A control plate rising from below has to open an air valve through this part, which otherwise keeps dry air of up to 7 bar shut off with a 4x2 O-ring. From the top face of the valve's PEEK guide, a 90 degree seat cone narrows from 10 mm to a 6.8 mm throat, and a 5 mm guide bore runs from 13 to 20 mm down; the plate waits 48 mm down at mid-stroke and rises 10 mm, the first 7 mm of which must leave the valve shut. Above the face is a chamber 15 mm wide and 12 mm high, whose ceiling backs a spring of 10.4 mm inside and 12.4 mm outside diameter that gives 10 N at 10 mm length; air adds 30 N, and 400 valves are built a year.

Two lengths follow from the valve's layout. The rod ends 48 - 7 = 41 mm below the seat face, so the plate meets it after 7 mm and lifts it by the last 3 mm. The head is 12 - 10 = 2 mm thick, which leaves the spring its 10 mm.

The poppet is turned in one piece from 316 stainless bar. It runs bare in the dry air, and its rod is 4.92 mm across in a 5 mm bore.

The O-ring sits on a 4 mm neck, 2.1 mm long. A 6 mm collar below it stops the air from dragging the ring down into the throat. The collar passes the 6.8 mm throat, and at full lift it stands above it, out of the narrow part of the air's path. The neck is the thinnest section, and 40 N on its 12.6 mm² is only 3.2 MPa.

At 12.5 mm the head is wider than the cone, so it lands on the guide's face and limits the ring's squeeze. A 10 mm pilot on top centres the spring.

The model, in build123d:

```python
"""Supply poppet."""

from build123d import *

BOTTOM_T = 17
EDGE = 0.5
BARREL_H = 164
BARREL_SEAT = 2
SMALL_SEAL = (4, 2)
BASE_H = 48
RECESS = 7
BELLOWS_H = 96
RIM_T = 5
FREE_TRAVEL = 7
CASE_T = 25
GUIDE_L = 8
GUIDE_BORE = 5
POPPET_D, POPPET_T, PILOT_D, PILOT_L, NECK_L, COLLAR_D, COLLAR_T = 12.5, 2, 10, 3, 2.1, 6, 1
PUSH_D = GUIDE_BORE - 0.08
DISC_T = 8
POCKET_DEPTH = 2
FLOOR = BASE_H - RECESS
Z_RIM = BOTTOM_T + FLOOR
Z_BARREL = Z_RIM + RIM_T
Z_TOP = Z_BARREL + BARREL_H - BARREL_SEAT
Z_DISC = Z_RIM + BELLOWS_H
Z_POCKET = Z_DISC + DISC_T - POCKET_DEPTH
Z_GUIDE = Z_TOP - CASE_T
Z_SUPPLY = Z_GUIDE + GUIDE_L
PUSH_L = Z_SUPPLY - Z_POCKET - FREE_TRAVEL
UP, DOWN = (Align.CENTER, Align.CENTER, Align.MIN), (Align.CENTER, Align.CENTER, Align.MAX)


def rims(part, d):
    """The round edges of one diameter, lowest first."""
    return part.edges().filter_by(GeomType.CIRCLE).filter_by(lambda e: abs(2 * e.radius - d) < 0.001).sort_by(Axis.Z)


def poppet_head():
    """Seats on z = 0: spring pilot above, neck and collar for the O-ring below."""
    with BuildPart() as head:
        Cylinder(POPPET_D / 2, POPPET_T, align=UP)
        Cylinder(PILOT_D / 2, POPPET_T + PILOT_L, align=UP)
        Cylinder(SMALL_SEAL[0] / 2, NECK_L, align=DOWN)
        with Locations((0, 0, -NECK_L)):
            Cylinder(COLLAR_D / 2, COLLAR_T, align=DOWN)
    return head.part


with BuildPart() as poppet:
    add(poppet_head())
    with Locations((0, 0, -PUSH_L)):
        Cylinder(PUSH_D / 2, PUSH_L - NECK_L, align=UP)
    chamfer(rims(poppet, PUSH_D)[0], EDGE)

result = poppet.part
```
